- First segment of a robot hand's middle finger, between knuckle and fingertip joint.
- Datum: knuckle axis; x to the back of the hand, z to the wrist, y across.
- Knuckle: 2 mm fixed pin at x 0, z 0; the segment turns on it from 0 to 85° in a palm slot 17.4 mm wide.
- Drive: an actuator's 6 mm wide head pushes a 2 mm pin, 16 mm long, at x 5.9, z 5.4 with 110 N peak. It comes from the wrist, on the back side.
- Fingertip: its 12 mm wide root turns on a 2 mm pin at x 0, z −54.
- A link 7.4 mm thick runs inside, from a fixed pin at x −4.6, z 4.6 to the fingertip's back side.
- A stiff plate and rubber pad, 16 × 19 mm, go on the palm side at z −28.
- Neighbouring fingers: 21 mm pitch.
- 1,400 a year; any mould must do without slides.

Link, actuator head and fingertip all work inside this piece, so it becomes a trough, open to the palm, with walls about 2.2 mm thick. Over both joints the back is open too: at the knuckle for the actuator's head, at the far end for the fingertip's root and the link's pin. Between them, from z −43 to −10, the back stays closed and ties the cheeks together. The plate under the pad closes the middle of the palm side.

At the knuckle it is 17 mm wide, 0.2 mm clear of the slot at each side. In the middle it swells to 18.4, which still leaves 2.6 mm within the pitch.

Glass-filled nylon, PA6-GF30, is stiff and wears well on steel pins. The drive pin ends just short of the cheeks' outsides, and loads each cheek with 55 N on 2 × 1.9 mm, about 14 MPa. The pin holes run across the mould's way, so a jig drills them: 2.1 mm at the knuckle to turn, 2.0 at the other two to grip. Cut-back corners on the palm side clear the fixed pin as the finger curls.

The part in FreeCAD (millimetres):

```python
"""Long finger segment."""

import math

import FreeCAD as App
import Part
from FreeCAD import Vector

DRAFT = 1.5
FINGER_PIN = 2
DRIVE_PIN = (5.9, 5.4)
FINGER_PLANE = -5
PHALANX = 54  # from the knuckle to the next joint
PHALANX_SKIN = [
    (-PHALANX - 5, 8.5, 15, 6, 12, 2),
    (-PHALANX / 2, 9.2, 17, 5, 11.5, 3.5),
    (-6, 8.5, 15.5, 6.5, 13, 2),
    (8.5, 8.5, 15, 7, 13.5, 1.5),
]


def across_pad(*corners):
    """A polygon of corners (x, z), extruded across the finger."""
    points = [Vector(x, -12, z) for x, z in corners]
    return Part.Face(Part.makePolygon(points + points[:1])).extrude(Vector(0, 24, 0))


def back_opening(half, z0, z1):
    """A drafted block from the finger's back towards its crown."""
    depth = 20
    inset = depth * math.tan(math.radians(DRAFT))
    # The wedge narrows along its y, which is then turned to x (its x to z, its z to y)
    block = Part.makeWedge(
        z0, FINGER_PLANE, -half, -half + inset, z0 + inset,
        z1, FINGER_PLANE + depth, half, half - inset, z1 - inset,
    )
    block.rotate(Vector(0, 0, 0), Vector(1, 1, 1), -120)
    return block


def pin_hole(d, x, z):
    return Part.makeCylinder(d / 2, 24, Vector(x, -12, z), Vector(0, 1, 0))


def row_at(rows, station):
    """The row at a station, on curves through the given rows that never overshoot them."""
    station = min(max(station, rows[0][0]), rows[-1][0])
    rates = [[(v - u) / (b[0] - a[0]) for u, v in zip(a, b)] for a, b in zip(rows, rows[1:])]
    slopes = [
        rates[0],
        *([2 * p * q / (p + q) if p * q > 0 else 0 for p, q in zip(a, b)] for a, b in zip(rates, rates[1:])),
        rates[-1],
    ]
    k = max(i for i in range(len(rows) - 1) if rows[i][0] <= station)
    h = rows[k + 1][0] - rows[k][0]
    t = (station - rows[k][0]) / h
    return [
        (1 + 2 * t) * (1 - t) ** 2 * a + t * (1 - t) ** 2 * h * p + t * t * (3 - 2 * t) * b + t * t * (t - 1) * h * q
        for a, b, p, q in zip(rows[k], rows[k + 1], slopes[k], slopes[k + 1])
    ]


def half_section(rows, station, wall):
    """Flank, facet and crown of one section, a wall inside the skin: lines and blends as points (across, depth)."""
    lean = math.tan(math.radians(DRAFT))
    _, width, depth, crown, flank, blend = row_at(rows, station)
    facet = Vector(depth - flank, width - lean * flank - crown, 0).normalize()
    if wall:
        near = [
            (row_at(rows, station + wall * math.sin(k * math.pi / 24)), wall * math.cos(k * math.pi / 24))
            for k in range(-12, 13)
        ]
        width, depth = (min(r[i] - inset for r, inset in near) for i in (1, 2))
        reach = min(
            facet.dot(Vector(r[1] - lean * r[4] + r[3], r[4] + r[2], 0)) / 2 - inset for r, inset in near
        )
        crown = max((reach - facet.y * depth) / facet.x, 0.1 * width)
        flank = max((reach - facet.x * width) / (facet.y - facet.x * lean), 0.1 * depth)
        blend -= 0.4 * wall
    foot, low = Vector(width, 0, 0), Vector(width - lean * flank, flank, 0)
    high, top = Vector(crown, depth, 0), Vector(0, depth, 0)

    def leg(a, b, share):
        way = b - a
        length = ((share * way.Length) ** -4 + blend**-4) ** -0.25
        return a + way.normalize() * length

    a, b, c, d = leg(low, foot, 0.9), leg(low, high, 0.47), leg(high, low, 0.47), leg(high, top, 0.93)
    right = [[(p.x, p.y) for p in run] for run in ((foot, a), (a, low, b), (b, c), (c, high, d))]
    return [*right, [(d.x, d.y), (-d.x, d.y)], *[[(-u, v) for u, v in run[::-1]] for run in right[::-1]]]


def make_edge(points):
    """A line through two points, or a blend with three poles."""
    if len(points) == 2:
        return Part.makeLine(*points)
    curve = Part.BezierCurve()
    curve.setPoles(points)
    return curve.toShape()


def sections(rows, wall=0, count=12):
    """Sections to loft: the skin, or with a wall the room inside it, which runs out of the ends. Both ends lean in for draft."""
    first, last = rows[0][0], rows[-1][0]
    start, end = (first - 1, last + 1) if wall else (first, last)
    fine = [start + (end - start) * k / 400 for k in range(401)]
    shape, run = [(s, *row_at(rows, s)[1:3]) for s in fine], [0]
    for a, b in zip(shape, shape[1:]):
        run.append(run[-1] + math.dist(a, b))
    wires = []
    for k in range(count):
        station = fine[min(range(401), key=lambda i: abs(run[i] - run[-1] * k / (count - 1)))]
        tilt = math.tan(math.radians(DRAFT)) * (first + last - 2 * station) / (last - first)
        runs = half_section(rows, station, wall)
        runs.append([runs[-1][-1], runs[0][0]])
        wires.append(
            Part.Wire([make_edge([Vector(FINGER_PLANE + v, u, station + tilt * v) for u, v in r]) for r in runs])
        )
    return wires


def segment_forms(length, rows):
    """The segment's outside and the room that the core forms."""
    outside = Part.makeLoft(sections(rows), True, False, False, 8)
    room = Part.makeLoft(sections(rows, 2.2), True, False, False, 8)
    # its back is open over both joints
    for half, z in ((rows[0][1], (-length - 18, 11 - length)), (rows[-1][1], (-10, 20))):
        room = room.fuse(back_opening(half - 2.15, *z))
    # passes the link's pin
    room = room.fuse(across_pad((-5, -10), (-2.8, -5), (-2.8, 2), (4, 9.5), (-5, 9.5)))
    room = room.fuse(across_pad((-5, -length - 1), (-5, -length - 6), (0, -length - 6)))
    return outside, room


outside, room = segment_forms(PHALANX, PHALANX_SKIN)
segment = outside.cut(room)
for hole in (
    pin_hole(FINGER_PIN + 0.1, 0, 0),
    pin_hole(FINGER_PIN, *DRIVE_PIN),
    pin_hole(FINGER_PIN, 0, -PHALANX),
):
    segment = segment.cut(hole)

result = segment.removeSplitter()
Part.show(result)
```
